Design a float that takes weight off a pool robot under water.

- Lift: at least 2.7 N each, at depths to 2.5 m, for years.
- Number: two per robot, left and right, 40,000 a year. One shape must fit both sides, turned half round.
- Datum: midway between two hanging bosses, level with the lower edge of the rib that joins them.
- Bosses: 40 mm apart, fore and aft, 7.5 mm across. They end 8 mm below the datum and take 3.5 mm screws with 12 mm washers.
- Room inboard: 15 mm, then the pump's clamps. Outboard: 45 mm.
- Room below: 65 mm, then the filter.
- The cover slopes down outboard at 52°, from just over 10 mm out.
- A handle pocket at one end slopes down at 37°, from 55 mm along. The handle's screw, 58 mm along, stands 4.3 mm out of its underside with its washer and head.

To lift 2.7 N the float must displace about 0.3 litre, so it should fill the space it has. I mould it in closed-cell polypropylene foam: a hollow float would sink at the first leak, while foam has nothing to flood.

The block is 54 x 140 mm and 63 high. Its outer top edge is cut away to follow the sloping cover. Both ends are cut at 45°, although only one meets a handle pocket, because the same piece is then right for either side. What remains is about 0.33 litre; at 55 g per litre it lifts about 3 N.

The float pushes upward, so the rib carries it and the screws only keep it in place. Each boss enters a hole of 8.4 mm. From below, a 15 mm well lets in the screw and its washer, which bears on the step between the two bores. The sides taper 1.5° for release.

The part in OpenSCAD (millimetres):

```openscad
// Trim float.

$fn = 96;

eps = 0.01;
SIDES = [1, -1];
BOSS = 7.5;
FLOAT_Y = 20;
FLOAT_SEAT = 8;

FLOAT_H = 63;
FLOAT_HALF = 70;
FLOAT_TOP_HALF = 44;

function lean(height, angle) = abs(height) * tan(angle);

// A block with rounded corners, u0..u1 by v0..v1 at its foot; it narrows upward by the draft.
module block(u0, u1, v0, v1, radius, height, draft) {
    hull()
        for (u = [u0 + radius, u1 - radius], v = [v0 + radius, v1 - radius])
            translate([u, v, 0])
                cylinder(h = height, r1 = radius, r2 = radius - lean(height, draft));
}

// A stepped bore, wide from below up to the seat and narrow above it.
module bore(d, d_top, draft) {
    rotate_extrude()
        polygon([
            [0, -FLOAT_H - eps],
            [d / 2 + lean(eps, draft), -FLOAT_H - eps],
            [d / 2 - lean(FLOAT_H - FLOAT_SEAT, draft), -FLOAT_SEAT],
            [d_top / 2, -FLOAT_SEAT],
            [d_top / 2 - lean(FLOAT_SEAT + eps, draft), eps],
            [0, eps]
        ]);
}

difference() {
    translate([0, 0, -FLOAT_H])
        block(-11, 43, -FLOAT_HALF, FLOAT_HALF, 6, FLOAT_H, 1.5);

    rotate([90, 0, 0])
        linear_extrude(height = 2 * (FLOAT_HALF + eps), center = true)
            polygon([[10, 0], [50, -51], [50, eps], [10, eps]]);

    for (s = SIDES) {
        // under the handle's foot
        rotate([90, 0, 90])
            linear_extrude(height = 100, center = true)
                polygon([
                    [s * FLOAT_TOP_HALF, 0],
                    [s * FLOAT_HALF, FLOAT_TOP_HALF - FLOAT_HALF],
                    [s * FLOAT_HALF, eps],
                    [s * FLOAT_TOP_HALF, eps]
                ]);

        translate([0, s * FLOAT_Y, 0])
            bore(15, BOSS + 0.9, 1);
    }
}
```
